- Keeps fingers from the nip where a belt runs onto its pulley. One stands at each end of a linear axis, and both ends should share one part.
- Datum: the axis's centreline (y) and the underside of its base (z).
- The belt runs in a channel with walls at y ±29.5 and its floor at z 5. It fills z 22.5 to 47.5.
- Fixed-height strand: y 10.2 to 13.9 at both ends.
- Return strand: y −22.1 to −18.4 at one end, −26.5 to −22.8 at the other. No strand may rub.
- Mounting face at each end: flat, above z 51, with screws M5 at y ±20, z 56.5.
- The pulleys' rims begin at least 27 mm behind the guard.
- From z 9 to 19 the block that carries each pulley fills the channel to within 3.5 mm of its walls. It begins right behind the guard at one end and 8 mm behind it at the other.
- It must go on and come off from above, with the belt in place.
- Load: a hand's push. 1,200 a year.

As the belt is already in place, every opening must run out at the bottom edge. That allows a flat plate with no bends, laser-cut from 1.52 mm DC01 and zinc plated.

It is 56 mm wide and reaches from z 7 to 63, which leaves 1.5 mm to the channel's walls and 2 mm to its floor. An 8 mm slit takes the fixed strand with just over 2 mm on each side. The slit stops at z 49.5, 2 mm above the belt.

On the return side the plate is cut away below that height, up to y −16.1. The gap to the teeth is then about 2.3 mm at one end and 6.7 mm at the other. The wider gap is the price of one shape for both ends; with the pulley 27 mm behind it, I accept that. Under the return strand the plate leaves a hole 13.4 mm wide and 17.5 mm high, enough for a finger. The pulley's block closes it from behind, up to 3.5 mm below the belt, so the guard must not be used without that block.

Two 5.5 mm holes take the M5 screws. Corner radii of 2 mm take the points off the outline. The laser leaves the edges themselves sharp, so they must be deburred all round, on both faces, before plating.

The part in FreeCAD (millimetres):

```python
"""Belt guard. It lies on z = 0; x is the brief's y, and y is the brief's z, the height above the base's underside. The belt's strands pass in a slit and beside the near edge."""

import math
import FreeCAD as App
import Part
from FreeCAD import Vector

SIDES = (-1, 1)
CLEAR = {2: 2.4, 3: 3.4, 4: 4.5, 5: 5.5, 6: 6.6}  # clearance holes
BELT_PITCH = 5
BELT_LAND = 0.572


class Pulley:
    def __init__(self, teeth):
        self.teeth = teeth

    @property
    def pitch_r(self):
        return self.teeth * BELT_PITCH / (2 * math.pi)

    @property
    def outside(self):
        return 2 * (self.pitch_r - BELT_LAND)


DRIVE_PULLEY = Pulley(21)
SHAFT_Y = -4
BRACKET_SCREWS = [(s * 20, 56.5) for s in SIDES]  # M5, the same at both ends of the axis
GUARD_T, GUARD_W, GUARD_Z0, GUARD_Z1, GUARD_SLIT, GUARD_SLIT_TOP = 1.52, 56, 7, 63, 8, 49.5

near, far = (SHAFT_Y + s * DRIVE_PULLEY.outside / 2 for s in SIDES)
outline = [
    (-GUARD_W / 2, GUARD_Z1),
    (-GUARD_W / 2, GUARD_SLIT_TOP),
    (near + GUARD_SLIT / 2, GUARD_SLIT_TOP),
    (near + GUARD_SLIT / 2, GUARD_Z0),
    (far - GUARD_SLIT / 2, GUARD_Z0),
    (far - GUARD_SLIT / 2, GUARD_SLIT_TOP),
    (far + GUARD_SLIT / 2, GUARD_SLIT_TOP),
    (far + GUARD_SLIT / 2, GUARD_Z0),
    (GUARD_W / 2, GUARD_Z0),
    (GUARD_W / 2, GUARD_Z1),
]
wire = Part.makePolygon([Vector(x, y, 0) for x, y in outline + outline[:1]])
guard = Part.Face(wire).extrude(Vector(0, 0, GUARD_T))
corners = [e for e in guard.Edges if abs(e.CenterOfMass.z - GUARD_T / 2) < 1e-6]
guard = guard.makeFillet(2, corners)
for x, y in BRACKET_SCREWS:
    guard = guard.cut(Part.makeCylinder(CLEAR[5] / 2, GUARD_T + 2, Vector(x, y, -1)))

result = guard
Part.show(result)
```
